This part closes the underside of a spraying drone's nose frame; positions are in mm from the craft's centre, x right as seen from the front, y rearward. M5 screws join it to two rails at (±157, −118 and −141), two legs at (±105.9, −200 and −244) and two arm roots, each on a 23 × 40 pattern centred at (±135.9, −173.5) and turned 35° with its arm, which pulls outward with up to 4.0 kN. It also takes an M4 pump bracket below at (±55, −239), M3 screws for covers at (±58, −370), (±122, −270), (±66, −336) and (±82, −275), for a board tray at (±84, −316 and −288) and for a power module at (±29, −352), and 16 mm grommets at (44, −346), (0, −377) and (±17, −184); a tank fills x = ±130 behind y = −131, spray gets everywhere, and 1,500 are needed a year.

The arm roots set the thickness. Each pulls with 4.0 kN through four M5 screws, so 1.0 kN bears on 5 × 3 mm, or 67 MPa. That suits a flat 3 mm plate of 6061-T6.

Everything else is a pattern of holes in one plane, so I laser-cut it and tap the M3 threads in a jig. Fourteen M3 screws go straight into the plate, with six turns of thread each. The pump bracket hangs on M4, for which 3 mm is short, so its two holes are 5.4 mm and take pressed-in nuts.

The outline tapers to 100 mm at the nose and is 334 mm wide at the rails. Behind, it stops at y = −142 in the middle, 11 mm ahead of the tank, and two arms run back beside the tank to y = −96 under the rails. Corners are rounded by 2 mm, and the plate is anodised against fertiliser.

The model, in build123d:

```python
"""Front floor."""

import math
from collections import namedtuple
from build123d import *

SPAN_X, SPAN_Y, ARM_ANGLE = 1190, 990, 35
PLATE = 3
RAIL_W = 20
RAIL_H = 40
FRONT_Z = 365
REAR_Z = FRONT_Z + RAIL_H + PLATE
FLOOR_TOP = FRONT_Z - RAIL_H / 2
FLOOR_Z = FLOOR_TOP - PLATE
DECK_TOP = FLOOR_TOP + RAIL_H + PLATE
RAIL_X = 157
RAIL_BOLTS = (118, 141)
FRAME_X = RAIL_X + RAIL_W / 2
ARM_L, FOLD = 530, {"front": 123, "rear": 128}  # a folded front nozzle bar passes outside the rear leg
FRONT_ROLL, REAR_ROLL = 10.5, 7  # the front arms drop as they fold and the rear arms rise, so that they cross
PIN_Y = 28
HEAD_L = 10
TANG_SCREWS = [(x, y) for x in (-19, -42) for y in (-20, 20)]
BLOCK_BOLTS = TANG_SCREWS[:3]
CLINCH_NUTS = {3: (6.3, 1.5, 4.2), 4: (7.9, 2, 5.4)}  # across, high, hole
HOOK_W = 20
HOOK_REACH = {"front": 400, "rear": 180}  # each hook stands where its folded tube comes to lie
HOOK_SCREWS = (53, 68)
LEG_D = 25
FOOT_X = 164
LEG_LEAN = 10
LEG_Y = {"front": -222, "rear": 196}
LEG_TOP_X = FOOT_X - (FLOOR_Z - LEG_D / 2) * math.tan(math.radians(LEG_LEAN))
SOCKET_SCREW_Y = 22
CANOPY_WELLS = [(58, -370, FLOOR_TOP), (122, -270, FLOOR_TOP), (131, -170, DECK_TOP), (100, -172, DECK_TOP)]
NOSE_WELLS = [(66, -336), (82, -275)]
TAIL_WELLS = [(156, 152), (104, 132), (62, 262)]  # the rear cover's screws
KEY_AT = (111, 262)
TANK_FRONT = -131
TANK_BACK = 106
WAIST_X = 130
WAIST_CORNERS = (40, 28)
TANK_SCREW_Y = 103
BATTERY = (173, 110, 243)
BATTERY_Y = 185
BAY_PLAY = 1.5
LATCH_X = BATTERY[0] / 2 + 0.4
CRADLE_SCREW = (45, 70.5)
BRACKET_SCREWS = [(-55, -239), (55, -239)]
PDB_Y = -290
TRAY_SCREWS = [(x, y) for x in (-84, 84) for y in (-26, 2)]
CONTROLLER_Y = -188
HUB_Y = -242
MODULE_Y = -352
MAST_AT = (-48, -186)
RECEIVER_X = 66
DECK_HOLE, COAX_AT = (75, -152), (98, 162)
FLOOR_HOLES = {"pump supply": (44, -346), "camera": (0, -377), "pump": (17, -184), "radar": (-17, -184)}
TIES = (-70, 46)
TIE_SCREW = (139, 8)
FLOOR_CLIP = (124, 126)
Grommet = namedtuple("Grommet", "hole bore flange panel")
SMALL_GROMMET, LARGE_GROMMET = Grommet(12, 8, 16, PLATE), Grommet(25, 19, 31, PLATE)
FLOOR_GROMMET = Grommet(16, 12, 20, PLATE)
X, Y, Z = Vector(1, 0, 0), Vector(0, 1, 0), Vector(0, 0, 1)
PITCH = {3: 0.5, 4: 0.7, 5: 0.8, 6: 1}
CLEAR = {3: 3.4, 4: 4.5, 5: 5.5, 6: 6.6}
Arm = namedtuple("Arm", "name side end heading roll hand")
ARMS = [Arm("front left", -1, "front", 180 + ARM_ANGLE, 180 + FRONT_ROLL, 1), Arm("front right", 1, "front", -ARM_ANGLE, -FRONT_ROLL, -1),
        Arm("rear left", -1, "rear", 180 - ARM_ANGLE, REAR_ROLL, -1), Arm("rear right", 1, "rear", ARM_ANGLE, 180 - REAR_ROLL, 1)]
WAY = {"front": -1, "rear": 1}


def pod_place(arm):
    return Pos(arm.side * SPAN_X / 2, WAY[arm.end] * SPAN_Y / 2, FRONT_Z if arm.end == "front" else REAR_Z) * Rot(0, 0, arm.heading)


def root_place(arm):
    return pod_place(arm) * Pos(-ARM_L, 0, 0)


def hinge_place(arm):
    return root_place(arm) * Rot(arm.roll, 0, 0)


def point(place, *xyz):
    return (place * Pos(*xyz)).position


def heading(place, way):
    return point(place, *way) - place.position


def facing(at, way, across=None):
    """A place whose z axis points along way."""
    return Plane(at, x_dir=across, z_dir=way).location


def folded_place(arm):
    return hinge_place(arm) * Pos(0, PIN_Y, 0) * Rot(0, 0, FOLD[arm.end]) * Pos(0, -PIN_Y, 0)


def hook_place(arm):
    """On the folded tube: x out from the flank, y toward the frame, z along the tube. A rear hook leans with its tube, a front hook hangs level."""
    along = heading(folded_place(arm), X)
    along = Vector(0, along.Y, along.Z).normalized() if arm.end == "rear" else Y
    toward_frame = -WAY[arm.end] * Z
    out = X * arm.side
    return facing(point(folded_place(arm), HOOK_REACH[arm.end], 0, 0), along if along.cross(out).dot(toward_frame) > 0 else -along, out)


HOOK_STAND = {"front": round(FLOOR_Z - hook_place(ARMS[1]).position.Z, 1), "rear": round(hook_place(ARMS[3]).position.X - FRAME_X, 1)}
HOOK_HOLES = {"front": [Vector(-x, HOOK_STAND["front"]) for x in HOOK_SCREWS], "rear": [Vector(-HOOK_STAND["rear"], y) for y in HOOK_SCREWS]}


def hook_seat(arm):
    """The hook's place with its foot on the frame."""
    place = hook_place(arm)
    at = place.position
    return Pos(Z * (FLOOR_Z - HOOK_STAND["front"] - at.Z) if arm.end == "front" else X * (arm.side * (FRAME_X + HOOK_STAND["rear"]) - at.X)) * place


def hook_screws(arm):
    return [point(hook_seat(arm), *at) for at in HOOK_HOLES[arm.end]]


def both(points):
    return [(side * p[0], *p[1:]) for p in points for side in (-1, 1)]


def whole(half):
    """A closed outline from its right half, which runs from front to back."""
    return [*half, *((-x, y) for x, y in reversed(half))]


def tang_screws(end, places=TANG_SCREWS):
    return [tuple(point(root_place(arm), x, arm.side * y, 0))[:2] for arm in ARMS if arm.end == end for x, y in places]


def leg_screws(end):
    return both([(LEG_TOP_X, LEG_Y[end] + y) for y in (-SOCKET_SCREW_Y, SOCKET_SCREW_Y)])


POSTS = leg_screws("front") + leg_screws("rear")[2:]
TANK_SCREWS = both([(RAIL_X, way * TANK_SCREW_Y) for way in (-1, 1)])


def rail_bolts(end):
    return both([(RAIL_X, WAY[end] * y) for y in RAIL_BOLTS])


Drilling = namedtuple("Drilling", "at along d depth tap thread finish pitch", defaults=(0, 0, "", 0))


def tapped(at, along, size, depth, thread=None, fine=0):
    return Drilling(Vector(at), Vector(along), round(size - (fine or PITCH[size]), 1), depth, size, thread or depth, pitch=fine)


def drill(holes):
    """Drilled holes, each with the drill's point; threads at their major diameter."""
    for hole in holes:
        radius, wide = hole.d / 2, (hole.tap or hole.d) / 2
        steps = [(wide, hole.thread), (radius, hole.thread)] if 0 < hole.thread < hole.depth else []
        side = [(0, -0.01), (wide, -0.01), *steps, (radius if steps else wide, hole.depth), (0, hole.depth + 0.6 * radius)]
        add(Solid.revolve(Face(Wire.make_polygon([(r, 0, z) for r, z in side])), 360, Axis.Z).moved(facing(hole.at, hole.along)), mode=Mode.SUBTRACT)


def outline(points, plane=Plane.XY, radius=0):
    """A sketch of straight sides, its corners rounded."""
    turn = sum(a[0] * b[1] - b[0] * a[1] for a, b in zip(points, [*points[1:], points[0]]))
    with BuildSketch(plane) as sketch:
        Polygon(*(points if turn > 0 else points[::-1]), align=None)
        if radius:
            fillet(sketch.vertices(), radius)
    return sketch.sketch


BAY_X, BAY_FRONT, BAY_BACK = BATTERY[0] / 2 + BAY_PLAY, BATTERY_Y - BATTERY[1] / 2 - BAY_PLAY, BATTERY_Y + BATTERY[1] / 2 + BAY_PLAY
ROOT_EDGE = [tuple(point(root_place(ARMS[3]), -HEAD_L - 0.5, y, 0))[:2] for y in (-25, 40)]
REAR_EDGE = [(FRAME_X, ROOT_EDGE[0][1]), ROOT_EDGE[1], (ROOT_EDGE[1][0], 270), (120, 282)]
FRONT_EDGE = [(x, -y) for x, y in REAR_EDGE[1::-1]]
HOOK_NUTS = both([(round(at.X, 2), round(at.Y, 2)) for at in hook_screws(ARMS[1])])
HOOK_EAR = [(FRAME_X + 10, HOOK_NUTS[0][1] + way * (HOOK_W / 2 + 1)) for way in (-1, 1)]  # of the rear floor; a front hook hangs under it
RISER = [(92, 132), (112, 124), (122, 138), (101, 168), (92, 168)]  # where the rear arms' cables and hoses come up
Plate = namedtuple("Plate", "edge windows holes taps")


def box_of(xs, ys):
    return [(xs[0], ys[0]), (xs[1], ys[0]), (xs[1], ys[1]), (xs[0], ys[1])]


def mirrored(window):
    return [window, [(-x, y) for x, y in window]]


def sized(d, points):
    return [(p[0], p[1], d) for p in points]


BAY = box_of((-BAY_X, BAY_X), (BAY_FRONT, BAY_BACK))
KEY_WINDOW = box_of((KEY_AT[0] - 8, KEY_AT[0] + 8), (KEY_AT[1] - 12, KEY_AT[1] + 12))
CRADLE_SCREWS = both([(CRADLE_SCREW[0], BATTERY_Y + way * CRADLE_SCREW[1]) for way in (-1, 1)])
TANK_HOLE = whole([(WAIST_X - WAIST_CORNERS[0] + 1, TANK_FRONT - 2), (WAIST_X + 2, TANK_FRONT + WAIST_CORNERS[0] - 1),
                   (WAIST_X + 2, TANK_BACK - WAIST_CORNERS[1] + 1), (WAIST_X - WAIST_CORNERS[1] + 1, TANK_BACK + 2)])
TRAY_TAPS, KEY_SCREWS = [(x, PDB_Y + y) for x, y in TRAY_SCREWS], [(KEY_AT[0] + x, KEY_AT[1]) for x in (-13, 13)]
HUB_SCREWS_AT, RECEIVER_SCREWS, MODULE_SCREWS = both([(57, HUB_Y)]), [(RECEIVER_X, CONTROLLER_Y + y) for y in (-24, 24)], both([(29, MODULE_Y)])
TIE_SCREWS = [(side * TIE_SCREW[0], y + side * TIE_SCREW[1]) for side in (-1, 1) for y in TIES]
PLATES = {
    "Main deck": Plate(
        whole([(FRONT_EDGE[0][0] - 8, -254), (FRONT_EDGE[0][0], -244), *FRONT_EDGE, *REAR_EDGE]),
        [TANK_HOLE, BAY, *mirrored(RISER)],
        [*sized(CLEAR[5], [*POSTS, *tang_screws("front"), *tang_screws("rear", BLOCK_BOLTS), *rail_bolts("front"), *rail_bolts("rear")]), *sized(CLEAR[4], [MAST_AT, *TANK_SCREWS]),
         (*DECK_HOLE, SMALL_GROMMET.hole), (*KEY_AT, LARGE_GROMMET.hole)],
        sized(3, [*both([w for w in CANOPY_WELLS if w[2] == DECK_TOP]), *HUB_SCREWS_AT, *RECEIVER_SCREWS, *TIE_SCREWS])),
    "Front floor": Plate(
        whole([(50, -390), (FRONT_EDGE[0][0], -283), *FRONT_EDGE, (FRAME_X, -96), (RAIL_X - 10, -96), (RAIL_X - 10, -120), (122, -134), (104, -161), (80, -161), (70, -142)]),
        [],
        [*sized(CLEAR[5], tang_screws("front") + leg_screws("front") + rail_bolts("front")), *sized(FLOOR_GROMMET.hole, FLOOR_HOLES.values()), *sized(CLINCH_NUTS[4][2], BRACKET_SCREWS)],
        sized(3, [*both([w for w in CANOPY_WELLS if w[2] == FLOOR_TOP]), *both(NOSE_WELLS), *MODULE_SCREWS, *TRAY_TAPS])),
    "Rear floor": Plate(
        whole([(104, TANK_BACK + 2), (RAIL_X - 10, 120), (RAIL_X - 10, 96), (FRAME_X, 96), REAR_EDGE[0], *HOOK_EAR, (REAR_EDGE[1][0], HOOK_EAR[1][1] + 8), *REAR_EDGE[2:]]),
        [BAY],
        [*sized(CLEAR[5], leg_screws("rear") + rail_bolts("rear") + tang_screws("rear", BLOCK_BOLTS)), (*KEY_AT, LARGE_GROMMET.hole), *sized(CLINCH_NUTS[4][2], [*CRADLE_SCREWS, FLOOR_CLIP, *HOOK_NUTS])], []),
    "Rear roof": Plate(
        whole([(132, 115), (FRAME_X, 158), *REAR_EDGE]),
        [box_of((-LATCH_X, LATCH_X), (BAY_FRONT, BAY_BACK)), KEY_WINDOW],
        [*sized(CLEAR[5], tang_screws("rear")), (*COAX_AT, SMALL_GROMMET.hole)], sized(3, [*both(TAIL_WELLS), *KEY_SCREWS])),
}
PLATE_ROUND, WINDOW_ROUND = 2, 3


def plate_taps(name):
    return [tapped((x, y, PLATE), -Z, size, PLATE + 2) for x, y, size in PLATES[name].taps]


name = "Front floor"

plate = PLATES[name]
with BuildPart() as part:
    extrude(outline(plate.edge, radius=PLATE_ROUND), PLATE)
    for window in plate.windows:
        extrude(outline(window, radius=WINDOW_ROUND), PLATE, mode=Mode.SUBTRACT)
    with BuildSketch():
        for x, y, d in plate.holes:
            with Locations((x, y)):
                Circle(d / 2)
    extrude(amount=PLATE, mode=Mode.SUBTRACT)
    drill(plate_taps(name))

result = part.part
```
